In a robot's base, a belt pulley has to turn the input of a hollow reducer that sits above it. This part joins the two. Heights count down from the reducer's input end.

- Input end: 42 mm across, 29 mm bore, six M3 threads on a 35.5 mm circle, reached only from below.
- A ball bearing 50 × 65 × 7 takes the belt's pull; its upper face lies 43.5 mm down. It is fitted from below.
- Steel pulley, 13 mm long, bore 48 H6, its middle 66.5 mm down. Its rim is 58 mm across at the tooth roots.
- A cable tube, 27 mm outside, runs through everything on the axis. It turns only with the arm and must not be touched.
- Speed up to 5,700 rpm, torque up to 3.8 N m, reversing.
- Quantity: 1,000 a year.

Everything here is round and must run true at 5,700 rpm, so the sleeve is turned from C45, ground on its seats and blackened. It is 76 mm long.

At the top a recess 42 mm wide and 3 deep centres it on the reducer's input. Behind that a 4 mm web takes the six M3 screws, and its 29 mm hole clears the cable tube by 1 mm all round. Below the web the bore opens to 43 mm, so screw heads and key pass up from below.

The outside steps down from 54 mm towards the pulley. The bearing slides freely over 48.03 and 49.97 mm and is pressed only on its own 50.005 mm seat, against a shoulder. The pulley needs no key: its H6 bore may be up to 48.016 mm, which leaves at least 0.014 mm of interference on the 48.03 mm seat. Over a 2.5 mm wall that gives about 4.2 MPa, enough for some 24 N m at a friction of 0.12.

The model, in CadQuery:

```python
"""J1 sleeve."""

import cadquery as cq

CLEAR = {3: 3.4}
SLIP = 0.03
TIGHT = 0.03
K5 = 0.005
BEARING_BORE, BEARING_WIDTH = 50, 7  # 6810
REDUCER_BORE = 29
REDUCER_IN_D = 42
REDUCER_IN_PCD = 35.5
REDUCER_IN_Z = -33.5
BELT_HEIGHT = 14  # height: its middle above the motor's flange
PULLEY_LENGTH = 13

J1_SEAT = 139
J1_PLATE_Z = 62
J1_PLATE_T = 9
J1_PULLEY_BORE = 48
J1_MOTOR_Z = J1_PLATE_Z - J1_PLATE_T
INPUT_FLANGE = 4

BREAK = 0.3


def stepped(start, *steps, inside=False):
    """A profile from z = start through steps (diameter, up to z). Free corners are broken, and a low step is a lead-in cone."""
    way, points = (1 if inside else -1), []

    def corner(d, z, neighbour, along):
        drop = way * (steps[neighbour][0] - d) if 0 <= neighbour < len(steps) else d
        if drop < 0:
            return [(d, z)]
        if drop < 1.5:
            return [(d, z + 0.8 * along)]
        return [(d + 2 * way * BREAK, z), (d, z + along * BREAK)][::along]

    for k, (d, end) in enumerate(steps):
        points += corner(d, start, k - 1, 1) + corner(d, end, k + 1, -1)
        start = end
    return points


def sleeve_turning():
    """The J1 input sleeve, from its pulley up to the reducer's input end at z = 0."""
    top = J1_SEAT + REDUCER_IN_Z
    low = J1_MOTOR_Z - BELT_HEIGHT - PULLEY_LENGTH / 2 - top
    shoulder = J1_PLATE_Z - top
    outside = stepped(
        low,
        (J1_PULLEY_BORE + TIGHT, low + PULLEY_LENGTH),
        (BEARING_BORE - SLIP, shoulder - BEARING_WIDTH - 1),
        (BEARING_BORE + K5, shoulder),
        (BEARING_BORE + 4, 3),
    )
    inside = stepped(
        low,
        (REDUCER_IN_PCD + 7.5, -INPUT_FLANGE),
        (REDUCER_BORE, 0),
        (REDUCER_IN_D, 3),
        inside=True,
    )
    profile = [(d / 2, z) for d, z in outside + inside[::-1]]
    return cq.Workplane("XZ").polyline(profile).close().revolve(360, (0, 0, 0), (0, 1, 0))


def input_holes():
    return (
        cq.Workplane("XY")
        .polarArray(REDUCER_IN_PCD / 2, 30, 360, 6)
        .circle(CLEAR[3] / 2)
        .extrude(-INPUT_FLANGE)
    )


result = sleeve_turning().cut(input_holes())
```
